- Houses the small circuit board that feeds and controls a broadcast lens and camera. It hangs under an accessory table, which closes it from above.
- Datum: the box's centre in plan, and the table's underside as z = 0.
- Table: 8 mm thick, 110 mm wide in y, reaching to x = +70. M3 screws come down through it at x = ±37, y = ±47.
- Board: 56 × 76 × 1.6 mm, underside at z = −40, M3 screws at x = ±16, y = ±24. Its plugs and leads reach z = −13.
- Two round panel sockets, M16 × 1.5, one facing +x and one +y, at z = −16.
- One 5 mm supply lead through a 10 mm grommet, from −x at y = 30, z = −16.
- Room: the lens support ends at x = −50.
- It tilts with the camera, and cables tug at the sockets.
- 150 a year.

The sockets set the wall. Their M16 × 1.5 threads need a few turns to stand up to tugged cables, and 5 mm gives 3.3. A bent sheet box would need nuts inside, so this one is pocketed from 6061-T6 plate.

Outside it measures 84 × 104 × 48 mm, which keeps it under the table and 8 mm behind the lens support. The pocket is 74 × 94 mm, 9 mm clear of the board on every side. The floor carries only the board, so it is 2.5 mm thick.

Pocket corners of 10 mm radius do two jobs. They let a stout cutter reach 45.5 mm down, and they leave enough metal for the table's M3 threads, with 2.6 mm between thread and pocket.

Four 7 mm posts hold the board 40 mm below the table. Their threads run on through the floor, which gives the screws full depth in such short posts.

The model, in CadQuery:

```python
"""Lens box."""

import cadquery as cq

PITCH = {3: 0.5, 4: 0.7, 5: 0.8, 6: 1.0, 8: 1.25, 10: 1.5, 12: 1.75}
TAP_DRILL = {3: 2.5, 4: 3.3, 5: 4.2, 6: 5.0, 8: 6.8, 10: 8.5, 12: 10.2}
FINE_D = 16


def both(points):
    """Points and their twins on the other side of x = 0."""
    return [(side * x, *rest) for x, *rest in points for side in (1, -1)]


TRAY_Z = 30
TRAY_FLOOR = 2.5
GROMMET_D = 10
POST_D = 7
POST_TOP = 38
LENS_BOARD_HOLES = both([(16, 24), (16, -24)])
BOX = (84, 104, 48)
BOX_WALL = 5
BOX_SOCKET_Z = 32
BOX_HOLES = both([(37, 47), (37, -47)])


def pins(points, z, d, height):
    """Upright cylinders from height z; a negative height hangs them."""
    return cq.Workplane("XY", origin=(0, 0, z)).pushPoints(points).circle(d / 2).extrude(height)


def tap(body, points, z, d, depth):
    """A blind thread, drilled three pitches deeper."""
    return body.cut(pins(points, z, d, -depth)).cut(
        pins(points, z, TAP_DRILL[d], -(depth + 3 * PITCH[d]))
    )


def make_lens_box():
    """Houses the lens interface board; the accessory table is its lid.

    Here z = 0 is the box's underside, so the table's underside, the brief's datum, lies at z = 48.
    """
    x, y = BOX[0] / 2, BOX[1] / 2
    post_z = POST_TOP - TRAY_Z
    cavity = (
        cq.Workplane("XY", origin=(0, 0, TRAY_FLOOR))
        .rect(BOX[0] - 2 * BOX_WALL, BOX[1] - 2 * BOX_WALL)
        .extrude(BOX[2] - TRAY_FLOOR)
        .edges("|Z")
        .fillet(10)
    )
    box = (
        cq.Workplane("XY")
        .rect(BOX[0], BOX[1])
        .extrude(BOX[2])
        .edges("|Z")
        .fillet(5)
        .cut(cavity)
        .union(pins(LENS_BOARD_HOLES, TRAY_FLOOR, POST_D, post_z - TRAY_FLOOR))
        .cut(pins(LENS_BOARD_HOLES, post_z, 3, -post_z))
    )
    box = tap(box, BOX_HOLES, BOX[2], 3, 10)

    side_socket = cq.Workplane("YZ", origin=(x, 0, BOX_SOCKET_Z)).circle(FINE_D / 2).extrude(-BOX_WALL)
    end_socket = cq.Workplane("XZ", origin=(0, y, BOX_SOCKET_Z)).circle(FINE_D / 2).extrude(BOX_WALL)
    grommet = cq.Workplane("YZ", origin=(-x, 30, BOX_SOCKET_Z)).circle(GROMMET_D / 2).extrude(BOX_WALL)
    return box.cut(side_socket).cut(end_socket).cut(grommet)


result = make_lens_box()
```
